A crank's roller lifts a drive unit's column by pushing up under this collar, about 20 times a day, with up to 1,230 N. The column swivels 110° each way while the crank stays where it is. From the column's axis, the roller, 16 mm in diameter, covers 29.9 to 40.9 mm and swings 10 mm to one side as it lifts; the crank's face stands at 41.5 mm. The collar sits on a 30 mm journal against a shoulder, under an M30 x 1.5 slotted nut 45 mm across and 7 mm thick, and the journal is 16 mm long in all. One is needed per unit, 300 a year, for dry and dusty halls.

The roller must find the same track at any swivel angle, so the collar is a plain round disc. Its 80 mm diameter covers most of the roller's width and stays 1.5 mm clear of the crank's face.

The roller pushes on one side only. Between the nut's edge and the middle of the contact lies a lever of about 12 mm, so 1,230 N bends the disc with 15 N m. Across the 66 mm chord at the nut's edge, 8 mm of thickness keeps the stress near 21 MPa, and leaves room for the nut on the 16 mm journal.

A needle roller presses on a narrow line and would mark soft steel. The collar is therefore turned from C45, hardened, and ground on both faces, which also seats it square between shoulder and nut. The bore is 30.1 mm, an easy fit over the thread. All edges have 0.5 mm chamfers, and the disc is blackened.

The model, in CadQuery:

```python
"""Collar."""

import cadquery as cq

LEAD_IN = 0.5
COLLAR_D = 80
COLLAR_T = 8
KM6_THREAD = 30

COLLAR_SEAT = KM6_THREAD
COLLAR_BORE = COLLAR_SEAT + 0.1

result = (
    cq.Workplane("XY")
    .circle(COLLAR_D / 2)
    .circle(COLLAR_BORE / 2)
    .extrude(COLLAR_T)
    .edges("%CIRCLE")
    .chamfer(LEAD_IN)
)
```
